Lets a cart's drive motor slide along a steel cheek to tension its chain, then holds it there. Measured from the motor's axis:

- Motor: 42 mm in diameter. Its face has a boss 22 mm across and 2.5 mm high, and four M4 threads, 8 mm deep, on a 35 mm circle.
- Cheek: 3 mm thick. The plate lies flat on its inner side and slides 6 mm.
- Two M5 screws with 1 mm washers come through slots in the cheek, 26 mm above and below the axis. They are tightened from outside, and nothing can be held behind.
- The chain's tight run pulls with up to 216 N, 14 mm outside the cheek and 13 mm off the axis, above or below it.
- Dry surroundings. One per cart, 200 carts a year.

The plate has to present a flat face to the cheek and contain its own threads. I laser it from 4 mm S355, which gives an M5 thread five turns, then drill, countersink, tap and zinc it.

It is 42 mm wide, like the motor, and 68 mm high with round ends. At 26 mm from the axis the M5 screws pass outside the motor's body with 2.5 mm to spare, so their ends can run through.

A 22.2 mm hole centres the motor on its boss, which at 2.5 mm high stays inside the plate. The four M4 screws are countersunk flush, since any proud head would stop the sliding.

Friction holds the setting. Since the chain pulls 13 mm off the axis, the nearer M5 screw takes 216 x (26 + 13) / 52 = 162 N. 1 kN in it would give only 150 N, so each screw is tightened to at least 2 kN, with about 2 N m: that gives 0.15 x 2000 = 300 N at each.

The part in CadQuery (millimetres):

```python
"""Motor plate. The motor's face lies on z = 0, and its boss centres it. The heads of its screws lie flush, under the cheek."""

import math
import cadquery as cq

MOTOR_D = 42
MOTOR_BOSS = 22
MOTOR_PCD = 35
SLIDE_T, SLIDE_H, SLIDE_SCREW = 4, 68, 26  # the motor's plate slides on the cheek; its two screws lie above and below the chain
CLEAR = {3: 3.4, 4: 4.5, 5: 5.5, 6: 6.6, 8: 9, 10: 11}  # clearance holes
SIDES = (-1, 1)


def polar(radius, angle):
    return radius * math.cos(math.radians(angle)), radius * math.sin(math.radians(angle))


def circle_of(pcd):
    """Four screws on a pitch circle."""
    return [polar(pcd / 2, 45 + 90 * k) for k in range(4)]


COUNTERSINK = {4: 8.96, 5: 11.2, 6: 13.44}
SLIDE_SCREWS = [s * SLIDE_SCREW for s in SIDES]
MOTOR_SCREWS = circle_of(MOTOR_PCD)

plate = (
    cq.Workplane("XY")
    .slot2D(SLIDE_H, MOTOR_D, 90)
    .extrude(SLIDE_T)
    .faces(">Z")
    .workplane(origin=(0, 0, 0))
    .hole(MOTOR_BOSS + 0.2)
    .pushPoints([(0, y) for y in SLIDE_SCREWS])
    .hole(5)
    .pushPoints(MOTOR_SCREWS)
    .cskHole(CLEAR[4], COUNTERSINK[4], 90)
)

result = plate
```
